A hydraulic cylinder swings the head of our pane lifter by pushing on a pair of levers, one above and one below. Design the lever.

From the post's axis: the lever turns on a 49.94 mm journal, 10.7 mm long, in a gap of 13.8 mm between the fixed part and the head's plate. The cylinder's 30 mm pin is 75 mm straight ahead. Behind, a 25 mm locking pin with a 2 mm chamfer fixes the lever to the fixed part, 75 mm from the axis and 22.5° to one side. For transport the pin is drawn, and the lever turns 45° to a second place, the mirror image of the first. Fixed stop corners at 50.1 mm either side and 90.5 mm behind must halt it where the pin drops in. At the relief valve's 210 bar the cylinder's 80 mm piston gives 106 kN, shared by the two levers. Play shows at the glass, so keep it small. 80 a year.

The lever is one flat plate of 12.7 mm S355. It fills the gap but for 1.1 mm, and stands 2 mm past the journal's end. It is laser-cut, and its three bores are finished to 50, 30 and 25 mm, because their play shows at the glass. They stay unpainted.

Round the journal the outline has a 46 mm radius, which leaves 21 mm of metal each side of the bore. One lever's 53 kN at 75 mm makes 3.98 kNm there. Shared by the two sides 71 mm apart, that is 56 kN on 267 mm², or 210 MPa on average. The outer edge bears more: 3,980,000 Nmm / 15,040 mm³ = 265 MPa, and S355 yields at 355 MPa. At the cylinder's pin the bore is pressed with 53,000 / (30 × 12.7) = 139 MPa.

The tail is round, 30 mm in radius about the locking hole. From that hole's centre to the stop's corner is 30.1 mm. At these sizes the tail comes to rest with the holes within 0.3 mm of each other, in both places, and the pin's chamfer draws them in line. But laser cutting, welding and paint can use up that 0.1 mm, and then the tail stops short and the pin does not go in. Nor can the tail simply be cut smaller: with a radius of 29.4 mm it would run 2 mm too far, which is all that the chamfer draws in. So it is cut to the full 30 mm, and at assembly, before the head's plate goes on, its edge is filed where each corner touches it, until the pin drops in at both places. The filed spots are greased and not painted, as paint would close the gap again.

CAD program (CadQuery, mm):

```python
"""The lever, or tiller. It turns on the post when the locking pin is out. Its tail's edge is filed to the stops at assembly."""

import math
import cadquery as cq

T13 = 12.7
INDEX = 45
PIN_D = 30
TILLER = 75
JOURNAL_D = 50  # the bore for the post's journal
INDEX_D, INDEX_R, TILLER_TAIL = 25, 75, 30  # a ball-lock pin holds the tillers to the fixed part, in the working or the transport place


def polar(r, degrees, about=(0, 0)):
    return about[0] + r * math.cos(math.radians(degrees)), about[1] + r * math.sin(math.radians(degrees))


def bearing_of(a, b):
    return math.degrees(math.atan2(b[1] - a[1], b[0] - a[0]))


INDEX_HOLES = [polar(INDEX_R, s * INDEX / 2 - 90) for s in (1, -1)]


def around(*circles):
    """An outline drawn tight round circles (x, y, r), anticlockwise."""
    ways = [bearing_of(a, b) + math.degrees(math.asin((a[2] - b[2]) / math.dist(a[:2], b[:2]))) for a, b in zip(circles, circles[1:] + circles[:1])]
    outline = cq.Workplane("XY")
    for i, ((x, y, r), coming, going) in enumerate(zip(circles, ways[-1:] + ways, ways)):
        sweep = (going - coming) % 360
        start, middle, end = [polar(r, coming - 90 + f * sweep, (x, y)) for f in (0, 0.5, 1)]
        outline = outline.lineTo(*start) if i else outline.moveTo(*start)
        outline = outline.threePointArc(middle, end)
    return outline.close()


result = (
    around((0, 0, 46), (*INDEX_HOLES[0], TILLER_TAIL), (0, 0, 46), (0, TILLER, 31))
    .moveTo(0, 0).circle(JOURNAL_D / 2)
    .moveTo(0, TILLER).circle(PIN_D / 2)
    .moveTo(*INDEX_HOLES[0]).circle(INDEX_D / 2)
    .extrude(T13)
)
```
